A soft plastic gripper jaw hangs from a metal foot, and its screws must not squeeze it. Design the sleeve that takes the screw's clamping; a gripper has four, which makes 240 a year.

Datum: the foot's flat underside, measured downward along the screw.

- A 0.6 mm film with an 8 mm hole comes first, then 2.4 mm of plastic with an 8.1 mm hole.
- Below that the jaw has a recess 16.2 mm wide and 4 mm deep. Nothing may stand out of it.
- The screw is M5 × 16, countersunk, with a head 11.2 mm across.
- The jaw's load, up to 60 N on each sleeve, rests on the sleeve.

The place is right above acid baths and gets wet.

Film and plastic together are 3.0 mm, so the shank is exactly 3.0 mm long. The screw then clamps steel to the foot, and the jaw is held without being pressed.

The shank is 8 mm in diameter, which fits both holes and leaves 1.25 mm round the 5.5 mm screw hole. The head fills the recess: 16 mm across and 4 mm thick, flush below. Inside its chamfer, its ring bears on about 135 mm² of plastic, so 60 N gives 0.45 MPa, low enough for a soft material under lasting load.

The 90° countersink is just under 3 mm deep. It lies wholly in the head, so the thin shank isn't weakened.

I turn it from 316 bar, all in line with one axis, and coat it against the fumes. Edges get a 0.3 mm chamfer, so they don't cut the film on the way in.

The part in FreeCAD (millimetres):

```python
"""Jaw sleeve."""

import FreeCAD as App
import Part
from FreeCAD import Vector

CLEARANCE = {3: 3.4, 4: 4.5, 5: 5.5, 6: 6.6, 8: 9}
SUNK_HEAD = 2.24  # ISO 10642, in thread diameters
JAW_T = 18
JAW_TOP = -71
FOOT_BOTTOM = -82
SLEEVE_D, SLEEVE_HEAD, SLEEVE_HEAD_T = 8, 16, 4  # the jaws' screws clamp these, and not the PTFE


def turned(points):
    """A turned piece that stands on z = 0, from the corners (radius, z) of its half section."""
    corners = [Vector(r, 0, z) for r, z in points]
    section = Part.Face(Part.makePolygon(corners + corners[:1]))
    return section.revolve(Vector(0, 0, 0), Vector(0, 0, 1), 360)


SLEEVE_L = FOOT_BOTTOM - JAW_TOP + JAW_T


def make_jaw_sleeve():
    """Is screwed tight against the jaw's foot; the jaw hangs on its head.
    Drawn from the head's lower face, z = 0, upward; the foot's underside lies at z = 7."""
    edge = 0.3
    head_r, sleeve_r = SLEEVE_HEAD / 2, SLEEVE_D / 2
    bore_r, mouth_r = CLEARANCE[5] / 2, SUNK_HEAD * 5 / 2
    return turned([
        (mouth_r, 0),
        # Outer corners are chamfered.
        (head_r - edge, 0),
        (head_r, edge),
        (head_r, SLEEVE_HEAD_T - edge),
        (head_r - edge, SLEEVE_HEAD_T),
        (sleeve_r, SLEEVE_HEAD_T),
        (sleeve_r, SLEEVE_L - edge),
        (sleeve_r - edge, SLEEVE_L),
        (bore_r, SLEEVE_L),
        (bore_r, mouth_r - bore_r),  # a 90 degree countersink
    ])


result = make_jaw_sleeve()
Part.show(result)
```
